- Carries a machine's console shell and houses its control board.
- Datum: console's centre line on the deck; x right, y rearward, z up, mm.
- Deck: M5 screws from below at (±45, -14) and (±70, 118), reaching z 8.5; cable opening 146 × 40 at (0, 35).
- Foam ring, 3 thick and 4 wide, seals the foot against spills.
- Board: 160 × 64, centred at (0, 56), underside at z 10; screws at x 0, ±75 and y 29, 83; plugs underneath along y 35.
- Shell: 206 wide; joint plane through y -12, z 27.5, rising rearward at 29°, and at 20° in front of that line.
- Shell fixings: two 5 mm hooks at x ±66, sliding under ledges 4 below the joint; two 3.5 mm tapping screws from below at x ±80, 210 up the slope.
- Load: hand pressure on the screen. 300 a year.

Sloping walls, bosses and hook pockets in one piece, at 300 a year, point to vacuum-cast polyurethane. Walls are 3 mm, thinning to 2.2 mm at the outer edge of the lip under the shell and to 2.5 mm across the back just below that lip, and the floor is 5 mm.

The deck screws would strip a thread in resin, so four M5 brass inserts are cast in. Their hexagon takes the torque and their waist the pull. The foot has a groove 2 mm deep for the 3 mm foam ring, which is squeezed by 1 mm when the screws are tight.

Two windows, 66 × 32 mm, let the board's plugs through. The 8 mm web between them carries the board's front middle boss. Pockets cored up through the floor form the ledges for the shell's hooks.

The shell's two screws run at right angles to the sloping joint, at 29° to the mould's draw. Their holes are therefore milled after casting, with a 4 mm seat left under each head.

The model, in CadQuery:

```python
"""Console stand."""

import math
import cadquery as cq

CONSOLE_X = 85
CONSOLE_HALF = 103
CONSOLE_WALL = 3
CONSOLE_APEX = -48
CONSOLE_BLEND = 3
PARTING_Y, PARTING_Z, PARTING_TILT = -12, 27.5, 29
PARTING = cq.Location((0, PARTING_Y, PARTING_Z), (1, 0, 0), PARTING_TILT)
BOW_TILT = PARTING_TILT - 9  # flatter round the bowed front
FACE_START = -68
PARTING_END = 224
STAND_HALF, STAND_FLARE, STAND_HIGH = 87, 3.5, 160
TRAY_EDGE, TRAY_DEEP, TRAY_RUN = 5, 14, 18  # the stand's lip under the shell
STAND_BACK = [(131, 0), (140, 45), (151, 75), (169, 94), (196, 111), (180, 143)]
STAND_FRONT = [(0, -35, 141), (9, -45, 150), (15, -47, 164), (STAND_HIGH, -47, 164)]  # height, apex, radius
SHELL_SCREWS = [(-80, 210), (80, 210)]  # with these out, the shell slides up off its two hooks while the stand stays on the deck
SHELL_PAD = (7, 40)
HOOKS = (-66, 66)
HOOK_GRIP = 4
HOOK_BLOCK, HOOK_POCKET, HOOK_Y = 15, (7, 6), 3  # in the stand: the block's width, the pocket under its ledge, and where both end
SHELL_HOLES = [(8, 38), (4, 42)]  # diameter and depth from under the stand
STAND_SCREWS, STAND_BOSS = [(-45, -14), (45, -14), (-70, 118), (70, 118)], (15, 12)
INSERT_FLATS, INSERT_LONG, INSERT_WAIST = 8, 8, (6.5, 2)  # cast in: the hexagon takes the torque, the waist the pull
BOARD_Y = 56
BOARD_Z = 10
BOARD_SCREWS, BOARD_BOSS = [(x, y) for x in (-75, 0, 75) for y in (-27, 27)], 7
UNDER_ROW = -21
STAND_FLOOR = 5
GASKET_SEAT = 2
GASKET_INSET = 2.5
GASKET_W = 4
GASKET_PLAY = 0.5
GASKET_CORNER = 9
STAND_WINDOW, STAND_WINDOW_X = (66, 32, 4), 37
CABLE_WAY = (CONSOLE_X, BOARD_Y + UNDER_ROW)
PILOT = {2.9: 2.3, 3.5: 2.8}
CLEAR = {3: 3.4, 3.5: 3.9, 4: 4.5, 5: 5.5, 6: 6.6, 8: 9, 10: 11, 12: 13}  # ISO 273


def shifted(points, x, y=0):
    return [(px + x, py + y) for px, py in points]


def block(x0, x1, y0, y1, z0, z1, plane="XY"):
    return (
        cq.Workplane(plane)
        .pushPoints([((x0 + x1) / 2, (y0 + y1) / 2, (z0 + z1) / 2)])
        .box(abs(x1 - x0), abs(y1 - y0), abs(z1 - z0))
    )


def pins(points, diameter, high):
    """Round pins standing on the deck."""
    return cq.Workplane("XY").pushPoints(points).circle(diameter / 2).extrude(high)


def stand_body(wall):
    """The stand's outside, or with a wall its room."""
    half, flare, lip = STAND_HALF - wall, STAND_HIGH * math.tan(math.radians(STAND_FLARE)), CONSOLE_HALF - wall
    back = [(y - 1.2 * wall, z + wall / 2 * (k > 2)) for k, (y, z) in enumerate(STAND_BACK)]
    side = [(lip - TRAY_RUN, wall - TRAY_DEEP), (lip, wall / 3 - TRAY_EDGE), (lip, TRAY_EDGE)]
    tray = (
        cq.Workplane("XZ", origin=(0, PARTING_END - wall, 0))
        .polyline(side + [(-u, w) for u, w in side[::-1]])
        .close()
        .extrude(PARTING_END - FACE_START)
    )
    if not wall:
        tray = tray.faces(">Y").edges("not |X").fillet(CONSOLE_BLEND)

    flanks = (
        cq.Workplane("XZ")
        .polyline([(-half, wall), (half, wall), (half + flare, STAND_HIGH), (-half - flare, STAND_HIGH)])
        .close()
        .extrude(PARTING_END, both=True)
    )
    body = (
        cq.Workplane("YZ")
        .polyline(back[3:] + [(FACE_START, back[-1][1]), (FACE_START, 0)] + back[:2])
        .threePointArc(back[2], back[3])
        .close()
        .extrude(CONSOLE_HALF, both=True)
        .intersect(flanks)
    )
    if not wall:
        body = body.edges("not |X").filter(lambda edge: edge.Center().y > back[0][0]).fillet(CONSOLE_BLEND)

    bows = [
        cq.Workplane(cq.Plane(origin=(0, apex + bow, z + wall), xDir=(0, 1, 0), normal=(0, 0, 1)))
        .circle(bow - wall)
        .val()
        for z, apex, bow in STAND_FRONT
    ]
    return body.union(tray.val().moved(PARTING)).intersect(cq.Solid.makeLoft(bows, True))


def gasket_plug(inset):
    """The stand's foot, drawn in by the inset, as deep as the gasket's seat."""
    _, apex, bow = STAND_FRONT[0]
    back = STAND_BACK[0][0] - inset
    straight = (
        cq.Workplane("XY")
        .center(0, back - bow)
        .rect(2 * (STAND_HALF - inset), 2 * bow)
        .extrude(GASKET_SEAT)
    )
    return (
        cq.Workplane("XY")
        .center(0, apex + bow)
        .circle(bow - inset)
        .extrude(GASKET_SEAT)
        .intersect(straight)
        .edges("|Z")
        .fillet(GASKET_CORNER - inset)
    )


def gasket_seat(play=0):
    """A ring just inside the stand's foot, round its screws and windows."""
    return gasket_plug(GASKET_INSET - play).cut(gasket_plug(GASKET_INSET + GASKET_W + play))


def stand_inserts():
    waist, wide = INSERT_WAIST
    inserts = pins(STAND_SCREWS, waist, INSERT_LONG)
    end = (INSERT_LONG - wide) / 2
    corners = INSERT_FLATS / math.cos(math.pi / 6)
    for z in (0, INSERT_LONG - end):
        inserts = inserts.union(
            cq.Workplane("XY", origin=(0, 0, z))
            .pushPoints(STAND_SCREWS)
            .polygon(6, corners)
            .extrude(end)
        )
    return inserts


def stand_casting():
    board, (margin, pad_deep) = shifted(BOARD_SCREWS, 0, BOARD_Y), SHELL_PAD
    parting = cq.Plane(PARTING)

    # cored up through the floor
    pockets = (
        cq.Workplane("XY")
        .pushPoints([(u, HOOK_Y - HOOK_POCKET[1] / 2) for u in HOOKS])
        .rect(*HOOK_POCKET)
        .extrude(STAND_HIGH)
        .cut(block(-CONSOLE_HALF, CONSOLE_HALF, FACE_START, PARTING_END, -HOOK_GRIP, STAND_HIGH, parting))
    )

    # leaves the bosses for inserts, board and shell
    room = (
        stand_body(CONSOLE_WALL)
        .cut(block(-2 * CONSOLE_HALF, 2 * CONSOLE_HALF, 2 * FACE_START, 2 * PARTING_END, -STAND_HIGH, STAND_FLOOR))
        .cut(pins(STAND_SCREWS, *STAND_BOSS))
        .cut(pins(board, BOARD_BOSS, BOARD_Z))
    )
    for u in HOOKS:
        room = room.cut(block(u - HOOK_BLOCK / 2, u + HOOK_BLOCK / 2, CONSOLE_APEX, HOOK_Y, 0, STAND_HIGH))
    for u, v in SHELL_SCREWS:
        room = room.cut(
            block(
                u - math.copysign(margin, u), math.copysign(CONSOLE_HALF, u),
                v - margin, PARTING_END,
                -pad_deep, TRAY_EDGE,
                parting,
            )
        )

    above = (
        cq.Workplane("YZ")
        .polyline([
            (FACE_START, PARTING_Z + (FACE_START - PARTING_Y) * math.tan(math.radians(BOW_TILT))),
            (PARTING_Y, PARTING_Z),
            (PARTING_END, PARTING_Z + (PARTING_END - PARTING_Y) * math.tan(math.radians(PARTING_TILT))),
            (PARTING_END, STAND_HIGH),
            (FACE_START, STAND_HIGH),
        ])
        .close()
        .extrude(2 * CONSOLE_HALF, both=True)
    )

    # for the plugs from the base
    width, height, corner = STAND_WINDOW
    windows = (
        cq.Workplane("XY")
        .pushPoints([(-STAND_WINDOW_X, CABLE_WAY[1]), (STAND_WINDOW_X, CABLE_WAY[1])])
        .rect(width, height)
        .extrude(STAND_FLOOR)
        .edges("|Z")
        .fillet(corner)
    )

    return (
        stand_body(0)
        .cut(room)
        .cut(above)
        .cut(windows)
        .cut(pockets)
        .cut(gasket_seat(GASKET_PLAY))
        .cut(pins(STAND_SCREWS, CLEAR[5], INSERT_LONG + 1.5))
        .cut(stand_inserts())
        .cut(pins(board, PILOT[2.9], BOARD_Z))
    )


stand = stand_casting()
for diameter, depth in SHELL_HOLES:
    stand = stand.cut(
        cq.Workplane(cq.Plane(PARTING))
        .workplane(offset=-SHELL_HOLES[-1][1])
        .pushPoints(SHELL_SCREWS)
        .circle(diameter / 2)
        .extrude(depth)
    )

result = stand
```
